- Holds one lift-out bucket in a centrifuge rotor and lets it swing from plumb to level. Datum: the swing axis and the bucket's centreline.
- Bucket: 19 mm body dropped through from above. It hangs by a 24 mm collar whose underside is 4 mm above the swing axis, with a 0.6 mm root radius.
- Bearings: two plated steel bars, 2.5 mm thick, inner faces 15 mm either side of the centreline. Each has a 4 mm eye with 0.4 mm leads. The bars slide on from the sides.
- Room: the rotor's opening is 28 mm wide. Beyond it, gates 5.8 mm wide lead to the bars, and there is space behind them to 19 mm from the centreline.
- Pull at 4,000 rpm: 1,250 N, shared by both bearings. Keep stress under half of yield.
- Greased, and cleaned now and then.
- 2,400 a year.

The bars slide on from outside, so ring and pins can be one piece with no joint to work loose. I cut it from 17-4PH bar bought aged, with about 1,000 MPa yield. Both pins are turned alike in a collet, then the ring is milled out between them.

The pins are 3.94 mm, for 0.06 mm of play. Between ring and bar each thickens to a 5.4 mm shoulder that still passes the gate. At the ring's flat the lever is 4 mm, so stress is 625 x 4 / 15.5 = 161 MPa; a plain 3.94 mm pin would see 416. Root radii of 0.8 and 0.5 mm ease the steps. The shoulder faces stop 0.1 mm short of the bars and take any side thrust, so the rounded tips touch nothing.

The ring is 26 mm across and 8 mm high, with flats 24.5 mm apart where the pins stand. Its 19.2 mm bore has 0.8 mm chamfers that clear the collar's root.

CAD program (build123d, mm):

```python
"""Trunnion ring. Origin: its middle; the pins lie along Y."""

from build123d import *

BAY_W = 28
BAR_T = 2.5
BAR_BACK = 1
BAR_Y = BAY_W / 2 + BAR_BACK + BAR_T / 2
EYE_D = 4
RING_D, RING_H, RING_BORE, RING_LEAD, RING_EDGE = 26, 8, 19.2, 0.8, 0.6
RING_FLATS = 24.5  # across the turned faces that the pins stand on
PIN_SPAN, PIN_END = 36.6, 1.2  # over both rounded tips
PIN_PLAY, PIN_ROOT = 0.06, 0.5
SHOULDER_D, SHOULDER_ROOT, SIDE_PLAY = 5.4, 0.8, 0.1  # a pin's stout root; its face takes the thrust on the bar
PIN_D = EYE_D - PIN_PLAY
SHOULDER_Y = BAR_Y - BAR_T / 2 - SIDE_PLAY

flat, tip, pin_r, shoulder_r = RING_FLATS / 2, PIN_SPAN / 2, PIN_D / 2, SHOULDER_D / 2
with BuildPart() as ring:
    with BuildSketch(Plane.XZ) as section:
        with Locations((RING_BORE / 2, 0)):
            Rectangle((RING_D - RING_BORE) / 2, RING_H, align=(Align.MIN, Align.CENTER))
        chamfer(section.vertices().group_by(Axis.X)[0], RING_LEAD)
        chamfer(section.vertices().group_by(Axis.X)[-1], RING_EDGE)
    revolve()
    Box(2 * RING_D, RING_FLATS, 2 * RING_H, mode=Mode.INTERSECT)
    with BuildSketch() as pin:
        with BuildLine():
            Polyline((shoulder_r + SHOULDER_ROOT, flat), (0, flat), (0, tip), (pin_r, tip), (pin_r, SHOULDER_Y),
                     (shoulder_r, SHOULDER_Y), (shoulder_r, flat + SHOULDER_ROOT))
            RadiusArc((shoulder_r, flat + SHOULDER_ROOT), (shoulder_r + SHOULDER_ROOT, flat), -SHOULDER_ROOT)
        make_face()
        fillet(pin.vertices().sort_by_distance((pin_r, tip, 0))[0], PIN_END)
        fillet(pin.vertices().sort_by_distance((pin_r, SHOULDER_Y, 0))[0], PIN_ROOT)
        mirror(about=Plane.XZ)
    revolve(axis=Axis.Y)

result = ring.part
```
